Air carrying powder at some 27 m/s has to pass from one 6061 aluminium tube into a narrower one, and this transition joins them in line. The first tube is 40 mm outside with a 1.5 mm wall; the second, 35 mm outside with a 1 mm wall, begins 28 mm further on. It also carries the second tube, 0.14 kg and 445 mm long with its end piece, until stays are fitted. The joint must be airtight at 900 Pa and stand abrasive dust and damp. 240 a year.

The two tubes are 6061, so the transition is too, and all three are welded into one airtight duct. It is turned from thick-walled tube in one chucking, which keeps both ends in line.

Between the tubes the outside tapers from 40 to 35 mm, flush with both. Inside, the bore narrows from 34.9 to 30.9 mm over the same 28 mm. That is only 4 degrees to the axis, so grains strike the wall at a glancing angle. The cone is 2 mm thick or more, which leaves metal for wear and for the weld.

At each end a spigot 6 mm long enters the tube with 0.1 mm of play on the diameter. It centres the parts for welding. With that play over 6 mm the long tube could still droop by about 7 mm at its far end, so it is propped level while it is tacked. Its 1 mm wall leaves a small step in the bore; I accept that in exchange for a joint that centres itself.

CAD program (build123d, mm):

```python
"""Reducer."""

from build123d import *

TUBE_WALL = 1.5
MIXER_D = 40
MIXER_TO = 300
REDUCER_TO = 328
PIPE_D = 35
PIPE_WALL, SPIGOT_L, SPIGOT_WALL, SPIGOT_PLAY = 1, 6, 1, 0.1


def lathe(profile):
    """A solid of revolution about Z from (radius, z) corners."""
    with BuildPart() as part:
        with BuildSketch(Plane.XZ):
            with BuildLine():
                Polyline(profile, close=True)
            make_face()
        revolve(axis=Axis.Z)
    return part.part


MIXER_SPIGOT, PIPE_SPIGOT = (MIXER_D - SPIGOT_PLAY) / 2 - TUBE_WALL, (PIPE_D - SPIGOT_PLAY) / 2 - PIPE_WALL

length, big, small = REDUCER_TO - MIXER_TO, MIXER_SPIGOT, PIPE_SPIGOT

result = lathe([(big - SPIGOT_WALL, -SPIGOT_L), (big - 0.3, -SPIGOT_L), (big, 0.3 - SPIGOT_L), (big, 0), (MIXER_D / 2, 0), (PIPE_D / 2, length), (small, length),
              (small, length + SPIGOT_L - 0.3), (small - 0.3, length + SPIGOT_L), (small - SPIGOT_WALL, length + SPIGOT_L), (small - SPIGOT_WALL, length), (big - SPIGOT_WALL, 0)])
```
